- Carries one row of magnets in a servo motor's rotor and closes their flux.
- Eight magnets, evenly spaced, each 8 mm wide, 14.9 mm long, flat-backed and 2.5 mm thick in the middle. Over their crowns they must measure 27 mm.
- Shaft seat 15.98 mm, with a key 3 mm wide that stands 1.2 mm proud. The core must sit there without play.
- Two cores sit end to end on that one key, 30 mm in all. Their magnet rows must end up 7.5° apart, and we want to stock only one kind of core.
- The pair passes 1.9 N m at peak and turns at up to 4,500 rpm.
- Magnets are placed by hand.
- 40,000 cores a year.

One core has to serve in both places. I put the keyway 3.75° off the line midway between two magnets. Turning the second core end for end moves its row to the other side, and the rows stand 7.5° apart.

The shape is the same along its whole 15 mm, with a hole and a keyway, so it can be pressed from steel powder and sintered. Only the bore is reamed, to 16 mm, which leaves a glue gap of 0.02 mm on the diameter.

Eight flats lie 11 mm from the axis: 11 + 2.5 gives the 13.5 mm crown radius. Low ridges, 0.5 mm high, stand between the flats. Their sides slope, so they lead each magnet into a bed 8.2 mm wide.

The keyway is 1.4 mm deep and clears the key's top by 0.2 mm. The metal over it is 1.7 mm at the thinnest. At peak torque the key presses with about 110 N per core, roughly 11 MPa.

The part in build123d (millimetres):

```python
"""Rotor core."""

import math
from build123d import *

LEAD_IN = 0.4
PLAY, MOULD_PLAY = 0.05, 0.2
POLES, ROW_STEP = 8, 7.5
CORE_L, CORE_BORE, CORE_FLAT, RIDGE_H = 15, 16, 11, 0.5
MAGNET_W = 8
CORE_KEY_W = 3
CORE_KEYWAY = 1.4


def polar(r, angle):
    return r * math.cos(math.radians(angle)), r * math.sin(math.radians(angle))


def about_axis(points, angles):
    """The points, repeated at each angle about the origin."""
    return [(x * c - y * s, x * s + y * c) for c, s in (polar(1, a) for a in angles) for x, y in points]


POLE_ANGLES = [(k + 0.5) * 360 / POLES - ROW_STEP / 2 for k in range(POLES)]
BED_W = MAGNET_W + MOULD_PLAY
HALF_BED = [(CORE_FLAT, BED_W / 2), (CORE_FLAT + RIDGE_H, BED_W / 2 + RIDGE_H / 2)]  # sloping ridges lead each magnet onto its flat
CORE_OUTLINE = about_axis([(x, -y) for x, y in HALF_BED[::-1]] + HALF_BED, POLE_ANGLES)


def core_keyway():
    with BuildSketch() as s:
        RectangleRounded(CORE_KEY_W + PLAY, CORE_BORE / 2 + CORE_KEYWAY, 0.25, align=(Align.CENTER, Align.MIN))
    return s.sketch


with BuildPart() as p:
    with BuildSketch():
        Polygon(*CORE_OUTLINE, align=None)
        Circle(CORE_BORE / 2, mode=Mode.SUBTRACT)
    extrude(amount=CORE_L)
    chamfer(p.edges().filter_by(GeomType.CIRCLE), LEAD_IN)
    extrude(core_keyway(), amount=CORE_L, mode=Mode.SUBTRACT)

result = p.part
```
